On a line-painting robot the width of the line depends on the nozzle's height, which the groundsman sets by hand. This piece carries valve and nozzle up and down. Datum: ground under the rear axle's middle, slide 40 above its lowest position; x forward, y left, z up, mm.

- Rail: flat upright face at x 84, looking rearward. Three M5 studs at y 108: z 223 and 273 carry guide bushes of 8, z 248 the clamp knob.
- Travel: 40 down and 30 up, stopped by the bushes.
- Nozzle: upright on the axis (12,108). Its extension's G1/8 stud (9.73 across) comes from below, its shoulder at z 175, and screws into the valve standing above.
- The load is 255 g on that axis, tripled by bumps.
- Paint and water everywhere, and often scraped clean.
- 400 a year.

The nozzle's stud and the valve can clamp a sheet between them, so a plain L with one hole is enough. It is 3 mm stainless 304, laser cut and folded once. Bare stainless stands the scraping and needs no coating that would wear on the sliding face.

The upright is 32 mm wide. Its slot is 8.3 mm for the 8 mm bushes, and 120 mm between end centres: 50 of stud spacing plus 70 of travel, so its ends stop the slide at both limits. One slot serves the bushes and the knob, which stay in line.

The arm reaches back at z 175 and ends 17 mm beyond the nozzle's axis, with a 10 mm hole for the stud. Bumps give 0.255 × 9.81 × 3 × 0.07 = 0.53 N m. The weakest place is beside the slot, where 24 mm of width leaves 36 mm³ and the stress is 15 MPa. The thickness therefore serves stiffness more than strength.

The part in CadQuery (millimetres):

```python
"""Nozzle slide."""

import cadquery as cq

WALL_X = 87
TOOL_T = 3
TOOL_X = 12
TOOL_Y = 108
SLOT_W = 8.3
NOZZLE_TRAVEL = (-40, 30)
RAIL_STUDS = [(TOOL_Y, z) for z in (223, 248, 273)]
ARM_Z = 175
SLIDE_W = 32


def travel_slot(studs, travel):
    (y, low), (_, high) = studs[0], studs[-1]
    return SLOT_W, (y, low - travel[1]), (y, high - travel[0])


t, y1 = TOOL_T, TOOL_Y + SLIDE_W / 2
inside = WALL_X - 2 * t
width, (slot_y, low), (_, high) = travel_slot(RAIL_STUDS, NOZZLE_TRAVEL)
top = high + 12

slide = (
    cq.Workplane("XZ", origin=(0, y1, 0))
    .moveTo(TOOL_X - 17, ARM_Z)
    .lineTo(inside - t, ARM_Z)
    .tangentArcPoint((inside + t, ARM_Z + 2 * t), relative=False)
    .lineTo(inside + t, top)
    .lineTo(inside, top)
    .lineTo(inside, ARM_Z + 2 * t)
    .tangentArcPoint((inside - t, ARM_Z + t), relative=False)
    .lineTo(TOOL_X - 17, ARM_Z + t)
    .close()
    .extrude(SLIDE_W)
    .edges("|X and >Z").fillet(6)
    .edges("|Z and <X").fillet(10)
)

slot = (
    cq.Workplane("YZ", origin=(inside, slot_y, (low + high) / 2))
    .slot2D(high - low + width, width, 90)
    .extrude(t)
)
hole = cq.Workplane("XY", origin=(TOOL_X, TOOL_Y, ARM_Z)).circle(10 / 2).extrude(t)   # passes G1/8

result = slide.cut(slot).cut(hole)
```
